This plate is the fixed frame of a small servo gripper. Datum: midway between the two gear axes, with +y toward the jaws.

- Servo shaft at (-13.5, 0); a 9 mm hub and a 10.5 mm boss enter the plate there.
- Four 6 mm posts with M3 screws from below, at x = -48 and 0, y = ±5. The pair at x = 0 locates the servo.
- Pressed spacers with 4.52 mm shanks, 2.8 mm long, enter from below at (±5.5, 19.5) and (13.5, 0).
- Two brackets clamp the tail with M3 screws at (±5, -18); their bends begin at y = -22.
- The layer is 3 mm thick. Finger heels of 4.75 mm radius swing through it on 31.5 mm arms about (±13.5, 0), from 25° to 93° off the outward x direction.
- Loads: 1.08 N m from the servo; 30 N square to the plate at y = 81.
- Indoor use; 20,000 a year.

The layer fixes 3 mm, and 6061-T6 keeps it light and stiff. Piercing and blanking suit this flat outline at 20,000 a year.

The servo arm is 16 mm wide. Its edge at y = 8 clears the finger heel, which comes down to y = 8.7 at full opening. A 16 mm shaft opening clears the hub and boss and runs into the arm's 8 mm window.

The weakest section lies across the gear axes, where the openings leave about 13.5 mm of metal. The push gives 30 x 81 / (13.5 x 3² / 6) = 120 MPa, against 276 MPa yield.

Position matters most at the spacers and the two inner posts, because they set the gear centres. Those holes are reamed in one jig, to 4.5 and 3.03 mm. The outer post holes are 3.2 mm, so those posts can follow the servo's lugs. Lead-ins on the underside guide screws and spacers in. The tail stops at y = -22, where the bracket bends begin.

CAD program (build123d, mm):

```python
"""Base plate."""

from build123d import *

PLATE = 3.0
PIVOT_HOLE = 3.03  # reamed; here for the clamped screws of the two inner posts: 0.03 of play on a full M3 and 0.15 on the thinnest plated thread
SCREW_HOLE = 3.2
LEAD_IN = 0.3  # on each face from which a screw or spacer enters a drilled hole
MODULE, TEETH = 1.5, 18
GEAR_X = MODULE * TEETH / 2
GUIDE_X, GUIDE_Y = 5.5, 19.5
ARM_END, ARM_ROOT, ARM_WIDTH, ARM_CORNER = -51.0, -21.5, 16.0, 3.0
NOSE_Y, NOSE_WIDTH = 24.5, 14.0
FLANK_X, FLANK_LENGTH = 19.5, 9.0
TAIL_Y, TAIL_WIDTH = -22.0, 19.0
BASE_CORNER = 1.5
SHAFT_OPENING = 16.0
WINDOW_END, WINDOW_WIDTH, WINDOW_CORNER = -45.0, 8.0, 0.8
SLOT_X, SLOT_LENGTH, SLOT_WIDTH = 6.3, 15.0, 7.0
FRONT_HOLE_Y, FRONT_HOLE = 13.5, 7.5
REAR_HOLE_Y, REAR_HOLE = -11.5, 4.0
TAIL_SCREW_Y, TAIL_SCREW_PITCH = -18.0, 10.0
SEAT_LENGTH, SEAT_WIDTH = 48.0, 10.0  # hole pattern of a standard-size servo
SPACER_SEAT = 4.5  # reamed H7
OUTER_SEATS, INNER_SEATS = ([(x, y * SEAT_WIDTH / 2) for y in (-1, 1)] for x in (-SEAT_LENGTH, 0))
TAIL_HOLES = [(x * TAIL_SCREW_PITCH / 2, TAIL_SCREW_Y) for x in (-1, 1)]
BASE_PIVOTS = [(-GUIDE_X, GUIDE_Y), (GUIDE_X, GUIDE_Y), (GEAR_X, 0)]
UNDERSIDE = Plane.XY.rotated((180, 0, 0))


def from_below(*points):
    return [Pos(*p) * UNDERSIDE.location for p in points]


with BuildPart() as plate:
    with BuildSketch() as outline:
        Polygon((ARM_END, -ARM_WIDTH / 2), (ARM_ROOT, -ARM_WIDTH / 2),
                (-TAIL_WIDTH / 2, TAIL_Y), (TAIL_WIDTH / 2, TAIL_Y),
                (FLANK_X, -FLANK_LENGTH / 2), (FLANK_X, FLANK_LENGTH / 2),
                (NOSE_WIDTH / 2, NOSE_Y), (-NOSE_WIDTH / 2, NOSE_Y),
                (ARM_ROOT, ARM_WIDTH / 2), (ARM_END, ARM_WIDTH / 2), align=None)
        fillet(outline.vertices().filter_by(lambda v: v.X > ARM_END + 1), BASE_CORNER)
        fillet(outline.vertices().group_by(Axis.X)[0], ARM_CORNER)
    extrude(amount=PLATE)
    # The servo's shaft opening runs into the window of the arm.
    with BuildSketch() as opening:
        with Locations((-GEAR_X, 0)):
            Circle(SHAFT_OPENING / 2)
            Rectangle(-GEAR_X - WINDOW_END, WINDOW_WIDTH, align=(Align.MAX, Align.CENTER))
        fillet(opening.vertices().filter_by(lambda v: v.X < -GEAR_X), WINDOW_CORNER)
        with Locations((SLOT_X, 0)):
            SlotOverall(SLOT_LENGTH, SLOT_WIDTH, rotation=90)
    extrude(amount=PLATE, mode=Mode.SUBTRACT)
    with Locations((0, FRONT_HOLE_Y)):
        Hole(FRONT_HOLE / 2)
    with Locations((0, REAR_HOLE_Y)):
        Hole(REAR_HOLE / 2)
    with Locations(*TAIL_HOLES):
        Hole(SCREW_HOLE / 2)
    for diameter, points in ((SCREW_HOLE, OUTER_SEATS), (PIVOT_HOLE, INNER_SEATS), (SPACER_SEAT, BASE_PIVOTS)):
        with Locations(*from_below(*points)):
            CounterSinkHole(diameter / 2, diameter / 2 + LEAD_IN, counter_sink_angle=90)

result = plate.part
```
